Two hexagon shafts in a fruit crusher carry gears and rollers that must stay in place lengthwise. A ring fills each of three gaps on a shaft: block to gear, gear to roller and roller to block.

- Shaft: 17.46 mm across flats. The ring turns with it.
- Each gap is 6.19 mm long.
- The ring passes through a slot in a fixed sheet wall, 29 mm wide and centred on the shaft, and mustn't touch it.
- Its end may rub lightly on an acetal bearing block at 60 turns a minute.
- It lies in juice and water and mustn't swell, as the end play is only 1.2 mm.
- 24,000 a year.

HDPE takes up almost no water, is fit for food and slides on acetal. At 24,000 a year a small injection mould pays for itself.

The ring is 25 mm across, which leaves 2 mm of air in the slot, and 6.19 mm long to fill the gap. The hexagon bore is 17.66 mm across flats at its tightest, 0.2 mm over the bar, so the ring slides on by hand and still turns with the shaft.

The wall is 3.7 mm at the flats and 2.3 mm at the corners, even enough to cool without much sinking.

For release from the mould the outside tapers by 1°. The bore opens by 0.6° from the middle toward both ends, so a core can leave from each side.

CAD program (FreeCAD, mm):

```python
"""Spacer."""

import math

import FreeCAD as App
import Part
from FreeCAD import Vector

TUBE = 25.4
RAIL_GAP = 164
RAIL_Y = (RAIL_GAP + TUBE) / 2
BLOCK_W = 21
END_PLAY = 0.6
HEX = 17.462  # 11/16 inch hexagon bar keys rollers and gears
HEX_BORE = HEX + 0.2
HEX_END = RAIL_Y - BLOCK_W / 2 - END_PLAY
SEGMENTS = 4
SEGMENT_LEN = 24
SLEEVE_D = 25
BLADE_T = 3.04
DRAFT = 0.6
STEP, END_DRUM_LEN = SEGMENT_LEN + BLADE_T, (SEGMENT_LEN - BLADE_T) / 2
STACK = END_DRUM_LEN + SEGMENTS * STEP
SHEET = 0.91
THROAT_Y = 124
SKIRT_PLAY = 1
COVER_Y = RAIL_GAP / 2 - SKIRT_PLAY
ROLLER_Y = COVER_Y - SHEET - THROAT_Y / 2
SPACER_LEN = HEX_END - STACK / 2 - ROLLER_Y

# The bore is narrowest at mid-length and widens towards both ends
HEX_MOUTH = HEX_BORE + SPACER_LEN * math.tan(math.radians(DRAFT))
ACROSS_CORNERS = 1 / math.cos(math.radians(30))  # per unit across flats


def hexagon(across_flats, z):
    r = across_flats * ACROSS_CORNERS / 2
    points = [
        Vector(r * math.cos(math.radians(60 * i)), r * math.sin(math.radians(60 * i)), z)
        for i in range(6)
    ]
    return Part.makePolygon(points + points[:1])


hex_bore = Part.makeLoft(
    [
        hexagon(HEX_MOUTH, 0),
        hexagon(HEX_BORE, SPACER_LEN / 2),
        hexagon(HEX_MOUTH, SPACER_LEN),
    ],
    True,  # solid
    True,  # ruled
)

top_r = SLEEVE_D / 2 - SPACER_LEN * math.tan(math.radians(1))
spacer = Part.makeCone(SLEEVE_D / 2, top_r, SPACER_LEN).cut(hex_bore)

result = spacer
Part.show(result)
```
